Please design the block that carries a rotating wafer chuck on its stage table. Datum: the chuck's axis on the table; x right, y rear.

- Table: M4 threads at x 45 and -20, y ±24. It ends at y -105. A bracket stands at x 62.5.
- Chuck bearing: a flange with its underside at z 22, on three 2 mm springs, with M4 bolts on radius 20 at 75°, 195° and 315°. Its 26 mm boss reaches down to z 15.
- Crank on the chuck's shaft, z 5 to 11: one arm runs forward 60 mm, the other right, past the block. It swings 7.5° each way.
- Adjusting screw along x at y -68, z 10: journals 6.5 on the left and 5 on the right, with grooves for M3 points at x -22.5 and 21.
- Its nut: x -12 to -4, y -74 to -50, z 0.05 to 16.15. It moves 7.3 mm each way and must stop there.

The chuck and its load weigh 3.5 kg. Oil must reach the crank's tip. 60 a year.

Crank, nut and screw all work below the flange, so the block becomes their housing: 85 x 119 x 20 mm, milled from aluminium. The springs under the flange set its top at z 20.

The rooms are cut from below to z 16.2. That clears the nut by 0.05 mm and leaves a 3.8 mm roof. The nut's room is 22.6 mm long, which is 8 mm of nut plus twice 7.3 mm, so its end walls are the stops of the rotation. A side room, open on the right, lets the second arm out and gives it space to swing.

The screw's two bearings are reamed in line from the left face. M3 set screws from the front enter its grooves and hold it endwise. A 28 mm hole clears the boss. Four counterbored M4 screws hold the block to the table. A small tapped hole in the roof leads oil to the crank's tip and is closed with a screw. Oil it with the tip at the right end of its swing: at mid-swing the hole lies beside the tip.

The part in OpenSCAD (millimetres):

```openscad
// Pedestal.

$fn = 96;
eps = 0.01;

DOWN = [180, 0, 0];
RIGHT = [0, 90, 0];
BACK = [-90, 0, 0];
PITCH = [[2, 0.4], [2.5, 0.45], [3, 0.5], [4, 0.7], [5, 0.8], [6, 1], [8, 1.25]];
CLEAR = [[2, 2.4], [2.5, 2.9], [3, 3.4], [4, 4.5], [5, 5.5], [6, 6.6]];
COUNTERBORE = [[2, 4.1], [3, 6.2], [4, 7.6], [5, 9.5], [6, 11]];
MILL_R = 3.5;  // inside corners left by a 6 mm cutter

function polar(radius, angle) = [radius * cos(angle), radius * sin(angle)];
function both(half) = [-half, half];
function at_z(z, points) = [for (p = points) [p[0], p[1], z]];

PEDESTAL = [[-26, 59], [-89, 30], [0, 20]];
PEDESTAL_ROOM = 16.2;
PEDESTAL_OILER = [6, -54];  // a screw shuts the oil hole, which lies over the crank's tip at the right end of its swing
PEDESTAL_SCREWS = [[45, 24], [45, -24], [-20, 24], [-20, -24]];
THETA_RANGE = 7.5;
THETA_ARM = 56;
THETA_TIP = 4;
THETA_TRAVEL = round(THETA_ARM * sin(THETA_RANGE) * 10) / 10;
THETA_Y = -68;
THETA_Z = 10;
THETA_NUT_L = 8;
THETA_ROOM = [-THETA_TIP - THETA_NUT_L - THETA_TRAVEL, THETA_TRAVEL - THETA_TIP];
THETA_KEEPERS = [[-22.5, 4.4], [21, 2.6]];  // place and diameter of the grooves that hold the screw endwise
ROTARY_BOSS = [26, 15];
LEVEL_BOLTS = [for (a = [75, 195, 315]) polar(20, a)];

left = PEDESTAL[0][0];
right = PEDESTAL[0][1];
front = PEDESTAL[1][0];
top = PEDESTAL[2][1];
room = [-eps, PEDESTAL_ROOM];

module block(x, y, z) {
    translate([x[0], y[0], z[0]])
        cube([x[1] - x[0], y[1] - y[0], z[1] - z[0]]);
}

// A block with its top edges chamfered.
module chamfered_block(x, y, z, c) {
    hull() {
        block(x, y, [z[0], z[1] - c]);
        block([x[0] + c, x[1] - c], [y[0] + c, y[1] - c], z);
    }
}

module pocket(x, y, z, radius = MILL_R) {
    translate([0, 0, z[0]])
        linear_extrude(z[1] - z[0])
            offset(r = radius)
                offset(delta = -radius)
                    translate([x[0], y[0]])
                        square([x[1] - x[0], y[1] - y[0]]);
}

// Holes that enter at the points and run that way, in [diameter, depth] steps.
module drilled(points, way, steps) {
    for (p = points, s = steps)
        translate(p)
            rotate(way)
                translate([0, 0, -eps])
                    cylinder(d = s[0], h = s[1] + eps);
}

module tapped(points, way, d, depth, through = false) {
    pitch = lookup(d, PITCH);
    drilled(points, way, through
        ? [[d, depth + eps]]
        : [[d, depth], [d - pitch, depth + 2 * pitch]]);
}

// Blind holes for a fit; the drill runs on past the reamer.
module reamed(points, way, d, depth) {
    drilled(points, way, [[d, depth], [d - 0.2, depth + 1]]);
}

// Screw holes right through, with counterbores for the heads.
module clearance(points, way, d, depth, sink) {
    drilled(points, way, [[lookup(d, CLEAR), depth + eps], [lookup(d, COUNTERBORE), sink]]);
}

module pedestal() {
    difference() {
        chamfered_block(PEDESTAL[0], PEDESTAL[1], PEDESTAL[2], 0.5);

        pocket(THETA_ROOM, [THETA_Y - 10, -44], room);
        pocket(both(13), [-THETA_ARM - 6.5, -24], room);
        block(both(9), [-30, 0], room);
        block([0, 30], both(9), room);
        pocket([24, right + 10], both(13), room);
        drilled([[0, 0, top]], DOWN, [[ROTARY_BOSS[0] + 2, top + eps]]);
        drilled([[left, THETA_Y, THETA_Z]], RIGHT, [[6.5, 8]]);
        reamed([[left, THETA_Y, THETA_Z]], RIGHT, 5, 52);
        for (k = THETA_KEEPERS)
            drilled([[k[0], front, THETA_Z]], BACK, [[3.2, 8], [3, THETA_Y - front]]);
        tapped(at_z(top, LEVEL_BOLTS), DOWN, 4, 11);
        tapped(at_z(top, [PEDESTAL_OILER]), DOWN, 2.5, top - PEDESTAL_ROOM, through = true);
        clearance(at_z(top, PEDESTAL_SCREWS), DOWN, 4, top, sink = 5.5);
    }
}

pedestal();
```
